- Middle body of a servomotor: holds the wound stator, carries its heat away and joins the two end pieces. 1,500 a year.
- Datum: the motor's mounting face; z runs rearward along the shaft and y up; angles run from x toward y. Flange face at z 10, rear shield at z 65.
- Stator: steel, 72 mm outside, z 27 to 59, fitted from the rear. A 2 x 12 mm key lies on radius 35.8 at 300°, at its rear end.
- Spigots: for a 70 mm bore in front, 6.5 long; for a 74 mm bore behind, 5.5 long. Each has an O-ring.
- Four M4 screws pass through on an 81 mm circle at 45°.
- One 3 x 8 mm dowel at each end, on an 82 mm circle at 235.5°.
- M6 mounting screws on a 100 mm circle at 45°, with 10 mm heads behind the flange.
- Rear shield: 80 mm square, corners on 99 mm.
- Torque 6 N m; about 90 W; case up to 100 °C; splash water.

The outline repeats the rear shield's, so both are extruded in 6063-T6 to one outline, 80 mm across flats with two shallow grooves in each side face. Seat and registers are bored in one chucking, which keeps them in line.

The seat is 71.9 mm. At 100 °C aluminium outgrows the steel by 11e-6 x 80 x 72 = 0.06 mm, and about 0.04 mm of grip remains; the key backs it up. Warming the housing by 120 K opens it 0.2 mm for assembly. The stator stops on a shoulder at z 27, with an undercut for its sharp corner.

The corners are turned to 91 mm at the front, and 12 mm pockets, 27 long, clear the screw heads. That leaves 1.25 mm between pocket and M4 hole, and as much between that hole and the rear register, down to 0.75 mm at its lead-in. The face middles keep 4 mm round the stator and 3 mm at the rear register.

CAD program (build123d, mm):

```python
"""Housing."""

import math
from build123d import *

SHRINK = 0.1  # the housing on the stator; 0.04 of it is left at rated load, and 0.03 when the thermistors trip
LEAD_IN = 0.5
EDGE = 0.3  # broken edges and seams
FLANGE_T = 10
BOLT_PCD = 100
DIAGONAL, PINWHEEL = 45, 10.5  # the dowels lie this far round from a diagonal
M4_CLEAR = 4.5
BODY_W, BODY_CORNER_D, WAIST_D = 80, 99, 91
CONE_FROM = 39
CONE_TO = 47
SEAM_Z = 65
GROOVE_Y, GROOVE_W, GROOVE_DEPTH, GROOVE_R = 17.5, 6.5, 1.5, 0.5
POCKET_D, POCKET_L = 12, 27  # the heads of mounting bolts up to M6 x 30 run home in these
TIE_PCD = 81
DOWEL_PCD = 82
DOWEL_D = 3
DOWEL_ANGLE = 180 + DIAGONAL + PINWHEEL
FRONT_REGISTER_D = 70
REAR_REGISTER_D = 74
SEAT_LEAD_L = 1.8  # the cone that leads the stator into its seat
UNDERCUT_W, UNDERCUT_DEPTH = 1, 0.2  # lets the laminations' sharp corner reach its shoulder
RING_LEAD_L = 1.2  # the cone that squeezes an O-ring into its bore
TEETH, STATOR_CLOCK = 12, 30
STATOR_OD = 72
STACK_Z = 27
STACK_L = 32
STACK_END = STACK_Z + STACK_L
NOTCH_X, NOTCH_D = 35.8, 2.05  # the key's round keyway, half in the stator and half in the housing
STATOR_KEY_TOOTH = 9
STATOR_KEY_L = 12


def polar(r, degrees):
    return r * math.cos(math.radians(degrees)), r * math.sin(math.radians(degrees))


def ring_of(pcd, count, first):
    return [polar(pcd / 2, first + 360 * k / count) for k in range(count)]


BOLTS = ring_of(BOLT_PCD, 4, DIAGONAL)
TIES = ring_of(TIE_PCD, 4, DIAGONAL)
DOWEL = polar(DOWEL_PCD / 2, DOWEL_ANGLE)
STATOR_KEY = polar(NOTCH_X, STATOR_CLOCK + STATOR_KEY_TOOTH * 360 / TEETH)
DOWEL_SEAT_DEPTH = 4.5


def half_section(points):
    """A half section from its (radius, z) corners, to be revolved about z."""
    with BuildSketch(Plane.XZ) as section:
        Polygon(*points, align=None)
    return section.sketch


def tube_section(inside, outside, z0, z1, edge=0.0):
    a, b = inside / 2, outside / 2
    if not edge:
        return half_section([(a, z0), (b, z0), (b, z1), (a, z1)])
    return half_section([(a + edge, z0), (b - edge, z0), (b, z0 + edge), (b, z1 - edge), (b - edge, z1), (a + edge, z1), (a, z1 - edge), (a, z0 + edge)])


def clipped_square(width, corner_d):
    with BuildSketch() as outline:
        Rectangle(width, width)
        Circle(corner_d / 2, mode=Mode.INTERSECT)
    return outline.sketch


def side_grooves():
    """The four grooves of the extruded outline, two in each side face."""
    with BuildSketch() as grooves:
        with GridLocations(BODY_W, 2 * GROOVE_Y, 2, 2):
            RectangleRounded(2 * GROOVE_DEPTH, GROOVE_W, GROOVE_R)
    return grooves.sketch


def blind_hole(d, depth, drill_d, drill_depth, point=140):
    """A hole from z = 0 into -z: its full bore, then the drill's run-on and point."""
    tip = drill_depth + drill_d / 2 / math.tan(math.radians(point / 2))
    steps = [(d / 2, -depth), (drill_d / 2, -depth)] if d > drill_d else []
    with BuildPart() as hole:
        revolve(half_section([(0, 0), (d / 2, 0), *steps, (drill_d / 2, -drill_depth), (0, -tip)]), axis=Axis.Z)
    return hole.part


def facing_front(z):
    """A face at z that looks toward the shaft's end, with x and y as in the motor."""
    return lambda x, y: Location((x, y, z), (180, 0, 0))


def housing_outer_profile():
    return [(WAIST_D / 2, FLANGE_T), (WAIST_D / 2, CONE_FROM), (BODY_CORNER_D / 2, CONE_TO), (BODY_CORNER_D / 2, SEAM_Z)]


def housing_bore_profile():
    """From the rear: the shield's register, the stator's lead-in, seat and shoulder, and the flange's register."""
    rear, seat, front, step = REAR_REGISTER_D / 2, (STATOR_OD - SHRINK) / 2, FRONT_REGISTER_D / 2, STACK_END + EDGE
    return [(rear + LEAD_IN, SEAM_Z), (rear, SEAM_Z - RING_LEAD_L), (rear, step), (seat, step - SEAT_LEAD_L), (seat, STACK_Z), (front, STACK_Z), (front, FLANGE_T + RING_LEAD_L), (front + LEAD_IN, FLANGE_T)]


with BuildPart() as housing:
    extrude(Plane.XY.offset(FLANGE_T) * clipped_square(BODY_W, BODY_CORNER_D), amount=SEAM_Z - FLANGE_T)
    chamfer(housing.edges().group_by(Axis.Z)[-1], EDGE)
    outer = housing_outer_profile()[:3]
    revolve(half_section([*outer, (BODY_W, CONE_TO), (BODY_W, FLANGE_T)]), axis=Axis.Z, mode=Mode.SUBTRACT)
    revolve(half_section([(0, SEAM_Z), *housing_bore_profile(), (0, FLANGE_T)]), axis=Axis.Z, mode=Mode.SUBTRACT)
    revolve(tube_section(FRONT_REGISTER_D, STATOR_OD + 2 * UNDERCUT_DEPTH, STACK_Z, STACK_Z + UNDERCUT_W), axis=Axis.Z, mode=Mode.SUBTRACT)
    extrude(side_grooves(), amount=SEAM_Z, mode=Mode.SUBTRACT)
    with Locations(*TIES):
        Hole(M4_CLEAR / 2)
    with Locations(*[facing_front(FLANGE_T)(*p) for p in BOLTS]):
        Hole(POCKET_D / 2, POCKET_L)
    with Locations(facing_front(FLANGE_T)(*DOWEL), Pos(*DOWEL, SEAM_Z)):
        add(blind_hole(DOWEL_D, DOWEL_SEAT_DEPTH, DOWEL_D - 0.2, DOWEL_SEAT_DEPTH + 0.6), mode=Mode.SUBTRACT)
    with Locations(Pos(*STATOR_KEY, SEAM_Z)):  # the housing's half of the stator's keyway; it lies inside the register
        add(blind_hole(NOTCH_D, 0, NOTCH_D, SEAM_Z - STACK_END + STATOR_KEY_L), mode=Mode.SUBTRACT)

result = housing.part
```
